Two of these join a pane-carrying arm to the steel disc that turns it, one on each side of the arm. That makes 300 a year.

Datum is the disc's front face, at its centre. The arm is a 40 mm square steel tube whose axis runs across the disc, 44 mm ahead of the face. The disc is 170 mm across, with lock notches that reach in to radius 72. The pane, 1,962 N, hangs 159 mm ahead of the face. As the arm turns, that weight pulls along it or across it.

Brackets made of 47 mm square tube slide along the arm from both ends. They should be stopped 76 mm from the centre. The assembly is painted and used outdoors.

Flat plates on both sides of the arm suit a load that changes direction. They are laser-cut from 6 mm S355 and welded to disc and arm.

With the arm upright, the pane bends the pair on edge: 1,962 × 159 = 312 N m over two roots of 104 × 6 mm, or 14 MPa. With the arm level, the ribs pull and push against each other, 46 mm apart; that and the sideways bending of their free 24 mm come to about 30 MPa.

Each rib is 152 mm long at the arm, so its ends stand at ±76 and stop the sliding brackets. It tapers to 104 mm at the disc, which keeps the root inside the notches. It covers 28 mm of the arm's side and ends 12 mm short of the front, leaving a ledge for the weld.

CAD program (build123d, mm):

```python
"""Arm rib. x points forward from the arm's axis, which is 44 mm ahead of the disc's face; y runs along the arm from the disc's centre, z through the plate."""

from build123d import *

BUSHES = {12: (14, 7, 20, 1), 16: (18, 17, 24, 1), 35: (39, 26, 47, 2), 40: (44, 30, 52, 2)}  # bore: H7 seat, length, flange, its thickness
MAST_Y = 90
HUB_FROM = 45
HUB_L = 85
COLLAR_L = 16
DISC_Y = MAST_Y + HUB_FROM + HUB_L + BUSHES[35][3] + COLLAR_L
DISC_T = 8
ARM_Y = 290
RIB_T = 6
RIB_HALF = 76


def outline(*corners, r=0):
    """A polygon in the open sketch. A corner is (x, y), rounded by r, or (x, y, its own radius)."""
    points = [corner[:2] for corner in corners]
    turning = sum(a[0] * b[1] - b[0] * a[1] for a, b in zip(points, points[1:] + points[:1]))
    face = Face(Wire.make_polygon(points if turning > 0 else points[::-1]))
    for corner in corners:
        if radius := corner[2] if len(corner) > 2 else r:
            face = face.fillet_2d(radius, [face.vertices().sort_by_distance((*corner[:2], 0))[0]])
    add(face)


root = DISC_Y + DISC_T - ARM_Y
with BuildPart() as rib:
    with BuildSketch():
        outline((root, 24 - RIB_HALF), (-17, -RIB_HALF), (8, -RIB_HALF, 4), (8, RIB_HALF, 4), (-17, RIB_HALF), (root, RIB_HALF - 24))
    extrude(amount=RIB_T)

result = rib.part
```
